Design the housing of a two-pole DC motor, which also closes the magnetic circuit. Datum: its open mouth, which meets a cast gearbox.

Two ferrite magnets, 34.9 mm outside diameter, are glued in from 30 to 73 mm; each pole sends 0.38 mWb. The winding ends at 75 mm. A separate end cup, 22 mm across, sticks out through the far end; its 29 mm flange, 1.5 mm thick, lies inside and pushes outward with up to 130 N.

The gearbox enters the mouth with a spigot 12 mm long and 31.7 mm across its flats, which has two milled lands, 34.96 mm across, from 3.2 to 11.3 mm. On opposite sides it has a lug 6.8 mm wide and 5.8 mm long, and beyond each lug a pocket 0.75 mm deep, up to 9 mm in. On one side, 13 mm off the axis, a gear case reaches 2 mm past the mouth. Another housing passes 20.5 mm from the axis, square to the lugs' faces. Spray outside; 10,000 a year.

Half of each pole's flux returns through each side wall: 0.19 mWb over about 50 mm of length. In 2.5 mm steel that is 1.5 T; in 1.5 mm it would be 2.5 T, well into saturation. So I draw the can from 2.5 mm DC01, soft enough for the depth and a good yoke.

It is 40 mm round, with flats 37 mm apart. The flats leave 2 mm to the passing housing. At 80 mm long, its end clears the winding and the cup's flange. The end is pierced at 22.1 mm, so the flange bears on it from inside and thrust can't push the cup out.

At the mouth, two 7 mm notches fit over the lugs and set the angle. The metal behind each notch is staked into its pocket, which needs no screws. A 2.8 mm relief clears the gear case. Paint keeps off rust. Spray could still creep in along the spigot, which the notches and the 4.5 mm windows beside them lay bare, so the mouth is bedded on it in flange sealant that fills them too. Adhesive seals the cup in its hole.

CAD program (CadQuery, mm):

```python
"""Motor can."""

import cadquery as cq

CAN_D = 40
CAN_AF = 37
CAN_T = 2.5
CAN_L = 80
CAN_BLEND = 5
CAN_CORNER = 3.5
DOME_R = 11
DOME_HOLE_D, DOME_HOLE_SINK = 2 * DOME_R + 0.1, 0.5  # with room for the adhesive; the pierced edge rolls over, and clears the dome's root
NOTCH_W, NOTCH_L, STAKE_L, STAKE_DEPTH = 7, 6, 3, 0.8
WINDOW_L, WINDOW_W = 2.5, 4.5  # beside each notch
CAN_RELIEF_Y, CAN_RELIEF_L = -13, 2.8  # clears the wheel's case
UP = (True, True, False)


def can_form(inset):
    """The can as a solid, so far inside its skin, with z = 0 at its mouth."""
    length = CAN_L - inset
    flats = cq.Workplane("XY").box(CAN_AF - 2 * inset, 2 * CAN_D, length, centered=UP)
    return (
        cq.Workplane("XY")
        .circle(CAN_D / 2 - inset)
        .extrude(length)
        .intersect(flats)
        .edges("|Z")
        .fillet(max(CAN_BLEND - inset, 1))
        .faces(">Z")
        .edges()
        .fillet(CAN_CORNER - inset)
    )


CAN_NOTCH = [(-NOTCH_W / 2, -1), (NOTCH_W / 2, -1), (NOTCH_W / 2, NOTCH_L), (-NOTCH_W / 2 - WINDOW_W, NOTCH_L), (-NOTCH_W / 2 - WINDOW_W, NOTCH_L - WINDOW_L), (-NOTCH_W / 2, NOTCH_L - WINDOW_L)]
CAN_RELIEF = [(-CAN_D / 2 - 1, -1), (CAN_RELIEF_Y, -1), (CAN_RELIEF_Y, CAN_RELIEF_L), (-CAN_D / 2 - 1, CAN_RELIEF_L)]


def can_as_drawn():
    can = can_form(0).cut(can_form(CAN_T))
    for outline in (CAN_NOTCH, CAN_RELIEF):
        can = can.cut(cq.Workplane("YZ").polyline(outline).close().extrude(CAN_D, both=True))
    dome_hole = (
        cq.Workplane("XZ")
        .polyline([
            (0, CAN_L - CAN_T),
            (DOME_HOLE_D / 2 + DOME_HOLE_SINK, CAN_L - CAN_T),
            (DOME_HOLE_D / 2, CAN_L - CAN_T + DOME_HOLE_SINK),
            (DOME_HOLE_D / 2, CAN_L),
            (0, CAN_L),
        ])
        .close()
        .revolve(360, (0, 0, 0), (0, 1, 0))
    )
    return can.cut(dome_hole)


def stakes(x):
    """A pair of stake-sized blocks, centred at x and -x."""
    return (
        cq.Workplane("XY", origin=(0, 0, NOTCH_L))
        .pushPoints([(x, 0), (-x, 0)])
        .box(STAKE_DEPTH, NOTCH_W, STAKE_L, centered=UP)
    )


# the two tabs, staked into the gearbox's pockets
result = (
    can_as_drawn()
    .cut(stakes(CAN_AF / 2 - STAKE_DEPTH / 2))
    .union(stakes(CAN_AF / 2 - CAN_T - STAKE_DEPTH / 2))
)
```
